The little finger of a prosthetic hand needs a soft end that grips wet things and can be changed by hand.

Datum: the middle joint's pin, with x along the bone's stem and y to the pad. The stem is a flat printed tongue, 6.5 mm thick. It is 7 mm deep at x = 11.5 and tapers to 5 mm at x = 22, lying between y = −2 and 3 there. It ends in a round bulb of 3 mm radius centred on (25, 0.5).

The finger's inner shell ends in a curve of 7 mm radius round the pin, and the tip must pass it as the joint bends 82°. The ring finger's side is 10.5 mm from this finger's mid-plane.

The pad presses with 5 N in normal use and 8 N at most. Expect soap, sweat and daily rubbing. 120 a year, plus spares.

Silicone is soft, grips when wet and stands soap. Moulded in one piece, it can also stretch over the bulb, so no glue or screw is needed and a worn tip pulls off.

The cavity copies the bone. The bulb is 6 mm deep and the neck behind it 5 mm, so a lip of 0.5 mm on each side holds the tip on. A slide in the mould forms the cavity.

Outside, the tip is 15 mm wide at the root and 13 mm near the end. That leaves about 4 mm of silicone beside the stem, and 3 mm to the ring finger. It ends in a dome at x = 37, with 9 mm of soft material ahead of the bulb, where things are touched first. The section shifts towards the pad near the end, like a slightly curved fingertip.

The base is cut flat, 7.6 mm from the pin and slanted 15° from square to the stem. It clears the shell's curve by 0.6 mm.

CAD program (build123d, mm):

```python
"""Little tip."""

import math
from bisect import bisect
from itertools import accumulate
from build123d import *

CHEEK_T = 1.5
SLOT_W = 3.5
BASE_W = SLOT_W + 2 * CHEEK_T
LUG_CRANK, LUG_ANGLE, LUG_R = 6.5, 80, 2.7
FRAME_R = 4.4
TONGUE_R, NECK, WAIST, BULB_R, BULB_Y, BONE_SLOT_X = 5.7, 3.5, 2.5, 3, 0.5, 11.5
TIP_ROWS = {
    "finger": [(12, -7, 6.5, -8, 8, 2.3), (19, -7.5, 5.5, -7.5, 7.5, 2.2), (27, -6.5, 7, -7.5, 7.5, 2.1), (35, -3.5, 8, -6.5, 6.5, 2)],
    "little": [(12, -7, 6.5, -7.5, 7.5, 2.3), (17, -7, 5.5, -7.5, 7.5, 2.2), (23, -6, 7, -7, 7, 2.1), (29, -4, 7.5, -6.5, 6.5, 2)],
    "thumb": [(13, -10, 6, -10, 10, 2.3), (20, -10.5, 5, -10, 10, 2.2), (27, -9.5, 5, -9, 9, 2.1), (36, -6.5, 6.5, -8, 8, 2)],
}
TIP_HEEL, TIP_DOME, TIP_BASE = (5.5, 4), 8, 7.6
TIP_ANGLE = {"finger": 25, "little": 25, "thumb": 45}
TIP_BASE_ANGLE = {"finger": 10, "little": 10, "thumb": 37}
STEM = {"finger": (30, 4), "little": (25, 4), "thumb": (33, 7.5)}  # length, depth behind the axis


def polar(radius, angle):
    return Vector(radius, 0).rotate(Axis.Z, angle)


def section(x, y0, y1, z0, z1, n):
    """A superellipse across X, in two halves."""
    y, z, half, edges = (y0 + y1) / 2, (z0 + z1) / 2, (y1 - y0) / 2, []
    turns = [k * math.pi / 200 for k in range(201)]
    reach = [(abs(math.cos(t)) ** n + abs(math.sin(t)) ** n) ** (-1 / n) for t in turns]
    for high in (z1 - z, z0 - z):
        fine = [Vector(x, y + half * r * math.cos(t), z + high * r * math.sin(t)) for t, r in zip(turns, reach)]
        run = [0, *accumulate((b - a).length for a, b in zip(fine, fine[1:]))]
        spots = [(bisect(run, s := run[-1] * k / 12) - 1, s) for k in range(1, 12)]
        points = [fine[0], *(fine[i] + (fine[i + 1] - fine[i]) * ((s - run[i]) / (run[i + 1] - run[i])) for i, s in spots), fine[-1]]
        ways = [Vector(0, 0, math.copysign(run[-1] / 12, way * high)) for way in (1, -1)]
        edges.append(Edge.make_spline(points, ways, parameters=list(range(13)), scale=False))
    return Wire(edges)


def rounded(row, depth, edge):
    """Rows that close an end over depth: round in Y, and drawn in by edge on each side in Z."""
    x, y0, y1, z0, z1, n = row
    y, half = (y0 + y1) / 2, (y1 - y0) / 2
    rows = [(x + depth * math.sqrt(1 - f * f), y - half * f, y + half * f, z0 + edge * (1 - f), z1 - edge * (1 - f), n)
            for f in (0.98, 0.93, 0.85, 0.75, 0.6, 0.45, 0.3, 0.15)]
    return rows if depth > 0 else rows[::-1]


def even(rows, count):
    """Rows at even steps, on curves through the given ones that never overshoot them."""
    steps = [math.hypot(b[0] - a[0], max(abs(v - u) for u, v in zip(a[1:5], b[1:5]))) for a, b in zip(rows, rows[1:])]
    rates = [[(v - u) / h for u, v in zip(a, b)] for a, b, h in zip(rows, rows[1:], steps)]
    slopes = [rates[0], *([2 * p * q / (p + q) if p * q > 0 else 0 for p, q in zip(a, b)] for a, b in zip(rates, rates[1:])), rates[-1]]
    out = []
    for i in range(count):
        s, k = i * sum(steps) / (count - 1), 0
        while k < len(steps) - 1 and s > steps[k]:
            s, k = s - steps[k], k + 1
        t, h = s / steps[k], steps[k]
        out.append([(1 + 2 * t) * (1 - t) ** 2 * a + t * (1 - t) ** 2 * h * p + t * t * (3 - 2 * t) * b + t * t * (t - 1) * h * q
                    for a, b, p, q in zip(rows[k], rows[k + 1], slopes[k], slopes[k + 1])])
    return out


def body(rows, start=None, end=None, count=24):
    """A smooth loft along X. start and end are (depth, edge) of a rounded end."""
    rows = [*(rounded(rows[0], -start[0], start[1]) if start else []), *rows, *(rounded(rows[-1], *end) if end else [])]
    return Solid.make_loft([section(*row) for row in even(rows, count)])


def outline(points):
    """A flat face through the points."""
    face = Face(Wire.make_polygon([Vector(p) for p in points]))
    return face if face.normal_at().Z > 0 else -face


LUG = polar(LUG_CRANK, LUG_ANGLE)


def bone_side(kind):
    """Tongue, lug, and a stem whose bulb keeps the soft tip on."""
    length, back = STEM[kind]
    with BuildSketch() as side:
        Circle(TONGUE_R)
        SlotCenterPoint(LUG / 2, LUG, 2 * LUG_R)
        with Locations(Rot(0, 0, TIP_ANGLE[kind])):
            add(outline([(0, -FRAME_R), (TONGUE_R, -back), (BONE_SLOT_X, -back), (length - BULB_R, BULB_Y - WAIST), (length, BULB_Y - WAIST),
                         (length, BULB_Y + WAIST), (length - 3 * BULB_R, BULB_Y + WAIST), (0, NECK)]))
            with Locations((length, BULB_Y)):
                Circle(BULB_R)
    return side.sketch


def tip_skin(kind):
    """X along the bone's stem."""
    rows, slant = TIP_ROWS[kind], TIP_BASE_ANGLE[kind] - TIP_ANGLE[kind]
    with BuildPart() as skin:
        add(body(rows, TIP_HEEL, (TIP_DOME, rows[-1][4])))
        split(bisect_by=Plane(polar(TIP_BASE, slant), z_dir=polar(1, slant)))
    return skin.part


kind = "little"

with BuildPart() as soft:
    add(tip_skin(kind))
    extrude(bone_side(kind).rotate(Axis.Z, -TIP_ANGLE[kind]), amount=BASE_W / 2, both=True, mode=Mode.SUBTRACT)

result = soft.part
```
